Design the side cover of a robot's cabin; one design should serve left and right. Origin: the cabin's centre, at mid-height of its middle shelf; y points rearward.

- Outline in plan: side at x = 224, R1000, with R90 corners centred at (123.6, ±137.1). It ends 55.6 degrees round each corner from the front and rear. Height between seams: 630 mm.
- Floor and roof plates have inner faces at z = ±314.5. From each a 4 mm pin stands 4.5 mm proud at (184, −179).
- Shelf: 3 mm thick, edge 4 mm inside the outline.
- Rear post: slot for M5 nuts at x = 187 in its rear face, y = 145. Only the rear is open to tools.
- Opening doors end against rubber buffers on the cover's inside at (200, −178), z = ±10.5 and ±305.5, with up to 60 N each.
- The plates and the post are aluminium; temperature may change by 30 K.
- 3,000 a year.

I mould the cover in ABS, 3 mm thick, symmetrical about mid-height, so the same piece turned over fits the other side.

Tools reach only the rear, so the front hooks on. At top and bottom a 2.2 mm lug with an open slot slides 6.5 mm forward and inward onto the pin. Two tabs at the rear, at z = ±270, are then screwed to the post.

ABS grows about 0.027 mm per kelvin over half the height, so 30 K moves each end by 0.8 mm. A flared fork grips the shelf's edge with 0.15 mm of play and sets the height, while the hooks keep 1 mm from floor and roof. The cover can grow both ways, provided that the tabs can follow. At 270 mm from the middle they move 0.5 mm against the aluminium post, and their 5.5 mm holes give the M5 screws only 0.25 mm. Screws and nuts must therefore slip along the post's upright slot: the screws get a dry locking patch, are driven until their heads touch, and are then turned back a quarter turn. This leaves the tabs 0.2 mm of play, and whether they rattle has to be tested. Tight screws would hold the cover back and strain the tabs: even 0.5 N m presses on each tab with about 500 N.

The mould opens sideways. Only the hook mouths need small slides; the tab holes are drilled in a jig.

The end buffers press close to the hooks. The middle ones press on the free front edge between them, and how far it bows has to be tested.

CAD program (CadQuery, mm):

```python
"""Side shell."""

import math
import cadquery as cq

CABIN = (224, 238, 1000, 800, 90)
WALL, SEAM = 3, 2
PITCH = 316  # from one door seam to the next
JAMB = 55.6  # degrees round the corner at which doors and rear shell meet the side shells
CLEAR = {3: 3.4, 4: 4.5, 5: 5.5, 6: 6.6}
DECKING = 3
PROFILE = 20
PROFILE_X = 187
PROFILE_YS = (-10, 135)
SIDE_HOOK, HOOK_R, HOOK_PIN, HOOK_SLIDE = (184, -179), 9, (4, 8), 6.5  # a side shell slides forward onto two pins, and is screwed to the slot of the rear post
HOOK_PLAY = 1
HOOK_RAMP = (4, 1.2)
LUG_T = 2.2
SIDE_RIB = 212
FORK_Y, FORK_TIP, FORK_PLAY = (20, 100), 211, 0.15  # a flared fork on the shelf's edge sets the shell's height, so that it is free to grow at both ends
TAB_Y = PROFILE_YS[1] + PROFILE / 2
TAB_Z = 270
TAB_R = 9
SIDES = (1, -1)


def slope(degrees):
    return math.tan(math.radians(degrees))


def corner(plan):
    """Centre of a plan's rear right corner radius."""
    a, b, side, end, r = plan
    start, span = cq.Vector(a - side, 0), cq.Vector(side - a, b - end)
    run = ((side - r) ** 2 - (end - r) ** 2 + span.Length ** 2) / (2 * span.Length)
    return start + span.normalized() * run + cq.Vector(-span.y, span.x).normalized() * math.sqrt((side - r) ** 2 - run ** 2)


def outline(plan, inset=0, z=0):
    """A plan as eight tangent arcs."""
    a, b, side, end, r = plan = [size - inset for size in plan]
    c = corner(plan)
    p, q = (c + (c - centre).normalized() * r for centre in (cq.Vector(a - side, 0), cq.Vector(0, b - end)))
    m = c + (p + q - c * 2).normalized() * r
    return (
        cq.Workplane("XY", origin=(0, 0, z))
        .moveTo(p.x, -p.y)
        .threePointArc((a, 0), (p.x, p.y))
        .threePointArc((m.x, m.y), (q.x, q.y))
        .threePointArc((0, b), (-q.x, q.y))
        .threePointArc((-m.x, m.y), (-p.x, p.y))
        .threePointArc((-a, 0), (-p.x, -p.y))
        .threePointArc((-m.x, -m.y), (-q.x, -q.y))
        .threePointArc((0, -b), (q.x, -q.y))
        .threePointArc((m.x, -m.y), (p.x, -p.y))
        .close()
    )


def column(inset, height):
    """The cabin's upright body."""
    return outline(CABIN, inset, -height / 2).extrude(height)


def jamb(s, e, past, r):
    """A point at radius r on the upright seam of a cabin corner, moved past millimetres toward the side."""
    c, turn = corner(CABIN), math.radians(JAMB) + past / CABIN[4]
    return s * (c.x + r * math.sin(turn)), e * (c.y + r * math.cos(turn))


def sector(height):
    """The share of the cabin that a side shell covers."""
    gap, far = SEAM / 2, 400
    return (
        cq.Workplane("XY")
        .polyline([jamb(1, -1, 0, 0), jamb(1, -1, gap, far), jamb(1, 1, gap, far), jamb(1, 1, 0, 0)])
        .close()
        .extrude(height, both=True)
    )


def hook_slot(place):
    """The mouth of a side shell's hook; it opens the way the shell's front edge points."""
    width = HOOK_PIN[0] + 0.3
    return (
        cq.Workplane("XY", origin=place)
        .transformed(rotate=(0, 0, JAMB))
        .center(-HOOK_SLIDE, 0)
        .slot2D(2 * (HOOK_SLIDE + HOOK_PLAY) + width, width)
        .extrude(2 * LUG_T, both=True)
    )


def make_hook(place):
    """A lug with a ramp at its tip, thicker toward the shell."""
    side_view = (
        cq.Workplane("XZ", origin=place)
        .polyline([
            (-HOOK_R - 1, HOOK_RAMP[1] * (1 + 1 / HOOK_RAMP[0])),
            (HOOK_RAMP[0] - HOOK_R, 0),
            (50, 0),
            (50, LUG_T + 50 * slope(0.6)),
            (-HOOK_R - 1, LUG_T - (HOOK_R + 1) * slope(0.6)),
        ])
        .close()
        .extrude(2 * HOOK_R, both=True)
    )
    return (
        cq.Workplane("XY", origin=place)
        .moveTo(0, HOOK_R)
        .lineTo(40, HOOK_R + 0.5)
        .lineTo(40, -6)
        .lineTo(0, -5.5)
        .lineTo(0, -3)
        .lineTo(-math.sqrt(HOOK_R ** 2 - 3 ** 2), -3)
        .threePointArc((-HOOK_R, 0), (0, HOOK_R))
        .close()
        .extrude(2 * LUG_T)
        .cut(hook_slot(place))
        .intersect(side_view)
    )


def make_tab(place):
    """An upright screw tab, thicker toward the shell."""
    top_view = (
        cq.Workplane("XY", origin=place)
        .polyline([
            (-TAB_R - 1, 0),
            (PROFILE / 2, 0),
            (50, (PROFILE / 2 - 50) * slope(0.6)),
            (50, LUG_T + 50 * slope(0.6)),
            (-TAB_R - 1, LUG_T - (TAB_R + 1) * slope(0.6)),
        ])
        .close()
        .extrude(3 * TAB_R, both=True)
    )
    return (
        cq.Workplane("XZ", origin=place)
        .moveTo(0, -TAB_R)
        .lineTo(40, -2 * TAB_R)
        .lineTo(40, 2 * TAB_R)
        .lineTo(0, TAB_R)
        .threePointArc((-TAB_R, 0), (0, -TAB_R))
        .close()
        .extrude(2 * LUG_T, both=True)
        .intersect(top_view)
    )


TABS = [(PROFILE_X, e * TAB_Z) for e in SIDES]


def make_side_shell():
    height, face, jaw = 2 * PITCH - SEAM, PITCH - DECKING / 2 - HOOK_PLAY, DECKING / 2 + FORK_PLAY
    rib = (
        cq.Workplane("XZ")
        .polyline([(200, -SIDE_RIB - 0.7), (230, -SIDE_RIB - 1.2), (230, 1.2 - SIDE_RIB), (200, 0.7 - SIDE_RIB)])
        .close()
        .extrude(150, both=True)
        .cut(column(WALL + 5, height))
    )
    fork = (
        cq.Workplane("XZ", origin=(0, FORK_Y[1], 0))
        .polyline([(FORK_TIP, -jaw - 2), (CABIN[0], -jaw - 2.2), (CABIN[0], -jaw), (FORK_TIP + 3, -jaw - 0.1), (FORK_TIP, -jaw - 1.2)])
        .close()
        .extrude(FORK_Y[1] - FORK_Y[0])
    )
    inside = (
        rib
        .union(make_hook((*SIDE_HOOK, -face)))
        .union(make_tab((PROFILE_X, TAB_Y, -TAB_Z)))
        .union(fork)
    )
    inside = inside.union(inside.mirror("XY")).intersect(column(WALL - 1, height))
    screws = (
        cq.Workplane("XZ", origin=(0, TAB_Y, 0))
        .pushPoints(TABS)
        .circle(CLEAR[5] / 2)
        .extrude(2 * LUG_T, both=True)
    )
    return (
        column(0, height)
        .cut(column(WALL, height))
        .intersect(sector(height))
        .union(inside)
        .cut(screws)
    )


result = make_side_shell()
```
